Design the hollow screw of an actuator's first stage; 40 a year. It carries 25 kN, push or pull, and 250 N m when a stop is met.

Stations run from its front end.
- **Ball nut:** 3.969 mm balls on a 68.6 mm circle, right-hand lead 6.35 mm. The nut and its wipers cover stations 5 to 206 when retracted, with the balls between 37 and 90, and the screw then moves 290 mm forward through them. The wipers need a 68 mm crest.
- **Second-stage nut:** screws into the front, M60 × 1.5, 20 mm long.
- **Front sleeve:** two opposite tangs, 10 mm wide and 4 mm long, enter the front end. The track must cross the first tang's centre line at 0.9 mm.
- **Backup tube:** 55 mm outside, runs through the bore.
- **Tail cap and lock ring:** need 40 mm of M62 × 1.5 outside at the tail. The cap is clocked by a 6 mm screw, 4 mm from the end, in line with the first tang.

It works outdoors in ice and grit.

The nut's cover plus the travel sets the track: 5 + 201 + 290 = 496 mm. I give the crest 498 mm, then a 4 mm relief and the tail thread, for 542 mm in all.

The relief is 62 mm in diameter, below the track's 64.6 mm floor, so the track runs out into open space. The bore is 56 mm, which clears the tube by 0.5 mm a side and leaves 4.3 mm under the track. The thinnest place is the relief behind the front thread, with 2 mm of wall: 25,000 / 392 mm² = 64 MPa.

I use 42CrMo4 tube, because it can be induction-hardened along the track while the threads stay tough. Over the front thread and its relief, the first 25 mm, only 2 to 2.3 mm of wall lies under the track and would harden through. So the hardening starts 30 mm from the front; the balls never come nearer to it than 37 mm. The ends are threaded close to the chuck, then the track is cut against a tailstock. The groove is 4.1 mm across, and its lips are chamfered 0.3 mm, since a sharp hard edge would chip. The crest is ground for the wipers.

Notches 10.1 mm wide take the tangs, and one of 6.1 mm takes the cap's screw. Their corners are rounded to 2.2 mm.

The part in CadQuery (millimetres):

```python
"""Outer screw, along Z with its tail toward +Z. Stations here count from Z = 0; the front end is at -166."""

import math
import cadquery as cq

LEAD = 6.35
TRACK = 4.1  # across the round ball groove; it is turned and hardened, but not ground
TRACK_SHIFT = 0.09  # on the circle of a screw's track and off that of its nut's, so that the balls bear at 47 degrees
TRACK_LIP = 0.3  # chamfer on both edges of a screw's track
OUTER_D, OUTER_CIRCLE = 68, 68.6
SCREW_NOSE = -166  # front of the outer screw
TRACK_END, SCREW_END = 332, 376
DOG_CORNER = 2.2
STOP_PLAY = 0.1
TANG, TANG_LENGTH = 10, 4
CAP_SCREW, CAP_SCREW_AT = 6, SCREW_END - 4
EDGE = 0.5  # chamfer on the square outer corners
TRACK_START, TRACK_TURNS = SCREW_NOSE - 4, 80
HELIX_SCALE = 1000  # the helix is drawn large and scaled down, so that each turn ends exactly where the next begins


def notch_room(side, width, low, high):
    return (
        cq.Workplane("YZ", origin=(0, 0, (low + high) / 2))
        .rect(width, high - low)
        .extrude(side * OUTER_D)
        .edges("|X")
        .fillet(DOG_CORNER)
    )


def screw_track():
    """A round groove with chamfered edges, turn by turn."""
    circle = OUTER_CIRCLE + TRACK_SHIFT
    # Where the chamfer of a screw's track meets the groove: radius, and distance from the groove's middle.
    r = OUTER_D / 2 - TRACK_LIP
    half = math.sqrt(TRACK**2 / 4 - (circle / 2 - r) ** 2)
    flare = 2 * TRACK_LIP
    helix = cq.Wire.makeHelix(
        LEAD * HELIX_SCALE, LEAD * HELIX_SCALE, circle / 2 * HELIX_SCALE
    ).scale(1 / HELIX_SCALE)
    turn = (
        cq.Workplane("XZ")
        .moveTo(r, -half)
        .threePointArc(((circle - TRACK) / 2, 0), (r, half))
        .lineTo(r + flare, half + flare)
        .lineTo(r + flare, -half - flare)
        .close()
        .sweep(helix, isFrenet=True, transition="transformed", clean=False)
        .solids()
        .val()
    )
    # The right-hand track passes +X at Z = 0.
    angle = 360 * TRACK_START / LEAD
    return cq.Workplane("XY").newObject(
        [
            turn.moved(cq.Location((0, 0, TRACK_START + k * LEAD), (0, 0, 1), angle))
            for k in range(TRACK_TURNS)
        ]
    )


# The half section, anticlockwise, with its square outer corners broken.
outline = [
    (OUTER_D / 2 - EDGE, SCREW_NOSE),
    (OUTER_D / 2, SCREW_NOSE + EDGE),
    (OUTER_D / 2, TRACK_END - EDGE),
    (OUTER_D / 2 - EDGE, TRACK_END),
    (31, TRACK_END),
    (31, SCREW_END - EDGE),
    (31 - EDGE, SCREW_END),
    (28 + EDGE, SCREW_END),
    (28, SCREW_END - EDGE),
    (28, -141 + EDGE),
    (28 + EDGE, -141),
    (30.3, -141),
    (30.3, -146),
    (30.12, -146),
    (30, -146.12),
    (30, SCREW_NOSE + EDGE),
    (30 + EDGE, SCREW_NOSE),
]

screw = cq.Workplane("XZ").polyline(outline).close().revolve(360, (0, 0, 0), (0, 1, 0))
for side in (1, -1):
    screw = screw.cut(
        notch_room(side, TANG + STOP_PLAY, SCREW_NOSE - 6, SCREW_NOSE + TANG_LENGTH + 2.5)
    )
screw = screw.cut(notch_room(1, CAP_SCREW + STOP_PLAY, CAP_SCREW_AT - 4.5, SCREW_END + 6))
screw = screw.cut(screw_track(), clean=False)

result = screw
```
